A pinch roller turns on a fixed axle between two rocker arms, and at each end something must keep its bearing off the arm. From the roller's middle, the bearing's face is at 89 mm and the arm's inner face at 92 mm.

The axle is 11.99 mm across there. The bearing's inner ring stands still and measures 14.9 mm over its shoulder; its outer ring turns and begins at 15.5 mm. Side load is only what a wandering label web can give, a few newtons, in paper dust. With two in each machine, 80 are needed a year.

The part may touch only what stands still: axle, inner ring and arm. That makes it a ring 3 mm long with an outside of 14.5 mm, inside the inner ring's 14.9 mm shoulder, so it can't rub the turning ring even when it sits to one side.

The bore is 12.1 mm. With 0.11 mm of play it slips over the axle by hand, yet stays centred well enough to bear all round. The wall left is 1.2 mm, ample for a few newtons.

Stainless 303 turns cleanly and won't rust onto the axle. The ring is turned and parted off from bar, with its ends square to the bore. It has no flange or marked side, so it can go on either way round and at either end.

The part in FreeCAD (millimetres):

```python
"""Pinch spacer. Z runs along the axle, from the bearing's face at z = 0 out to the arm."""

import FreeCAD as App
import Part
from FreeCAD import Vector

SLEEVE_BORE = 12.1

PINCH_SPACER = 3
outside = 14.5
bore = SLEEVE_BORE
length = PINCH_SPACER

result = Part.makeCylinder(outside / 2, length).cut(Part.makeCylinder(bore / 2, length))
Part.show(result)
```
